- Function: holds the upper end of a pair of balance springs on a vertical plate, and lets them swing as the machine moves.
- The springs hang from a hub, 39 mm long, that turns on a bronze sleeve, 10 mm in diameter and 40 mm long. An M8 bolt through the sleeve clamps it endwise.
- The bolt's axis is horizontal, parallel to the plate and 40 mm in front of it.
- The plate has two M6 threads, 11 mm above and 11 mm below the height of that axis, in the middle of the sleeve's length.
- Both springs together pull with up to 600 N, away from the plate and about 50 degrees below the horizontal.
- Damp air with ammonia.
- Yearly need: 20.

The sleeve must be squeezed between two faces while the hub stays free, so the part is a U with 40 mm between its legs. When the bolt is tightened, the legs close on the sleeve and not on the hub. The sleeve's wall is under 1 mm, so it bears on only about 26 mm² of each leg. The usual 16 N m for a stainless M8 would press there with about 10 kN, or 390 MPa, and dent the legs, which yield at about 210 MPa. The bolt therefore gets only 6 N m, with thread locker on its nut: about 3.75 kN, or 146 MPa.

One laser-cut strip of 3 mm stainless 304 with two bends makes it, and no weld is needed. The legs carry the pull edgewise: each takes 300 N, which is 300 / (8 × 3) = 12.5 MPa at its bolt hole. They are 40 mm wide at the foot and taper to 26 mm at the tip, 13 mm beyond the bolt.

The foot is also 40 mm high. The pull acts 40 mm in front of the plate and tries to tip the fork about its lower edge, which puts about 770 N on the upper M6 screw. The 8.2 mm holes suit the bolt, and the 6.6 mm foot holes leave some room to align it.

The model, in CadQuery:

```python
"""Spring fork, drawn lying on its foot: x runs along the bolt, y up the vertical plate and z out from it. The origin is on the plate's face, level with the bolt and midway between the legs."""

import math
import cadquery as cq

CLEAR = {3: 3.4, 4: 4.5, 5: 5.5, 6: 6.6, 8: 9}
BIG = 40
CARRIAGE_Y = -129
PLATE_T = 6
PLATE_Y = CARRIAGE_Y - BIG / 2 - PLATE_T  # front face of the vertical plate, in the whole machine's coordinates, as is the bolt's axis SPRING_TOP (y, z)
FORK_T, FORK_IN, FORK_SCREWS = 3, 40, (-11, 11)
SPRING_TOP = (-195, 1085)


def k_factor(t, radius):
    return 0.38 if radius <= t else 0.43


def allowance(angle, t, radius):
    return math.radians(abs(angle)) * (radius + k_factor(t, radius) * t)


def bend_line(t, radius):
    """Where a square flange is bent in the flat, so that its outer face stands at 0."""
    return radius + t - allowance(90, t, radius) / 2


t, half, reach = FORK_T, FORK_IN / 2 + FORK_T, PLATE_Y - SPRING_TOP[0]
radius = t  # inside the bends
shoulder, tip = bend_line(t, radius) + 14, reach + 13

# the legs' outline, across the whole width of the fork
body = (
    cq.Workplane("YZ", origin=(-half, 0, 0))
    .polyline([(-20, 0), (20, 0), (20, shoulder), (13, tip), (-13, tip), (-20, shoulder)])
    .close()
    .extrude(2 * half)
)
body = body.edges("|X").edges(">>Z[1]").fillet(10)
body = body.edges("|X").edges(">Z").fillet(8)
body = body.edges("|Y").edges("<Z").fillet(radius + t)

# the space between the legs
gap = (
    cq.Workplane("XY", origin=(0, 0, t))
    .box(FORK_IN, 60, tip, centered=(True, True, False))
    .edges("|Y")
    .edges("<Z")
    .fillet(radius)
)

# the bolt gets only 6 N m, which the legs bear under the sleeve's thin wall
bolt = cq.Workplane("YZ").center(0, reach).circle(8.2 / 2).extrude(half + 1, both=True)
screws = (
    cq.Workplane("XY")
    .pushPoints([(0, y) for y in FORK_SCREWS])
    .circle(CLEAR[6] / 2)
    .extrude(2 * t, both=True)
)

result = body.cut(gap).cut(bolt).cut(screws)
```
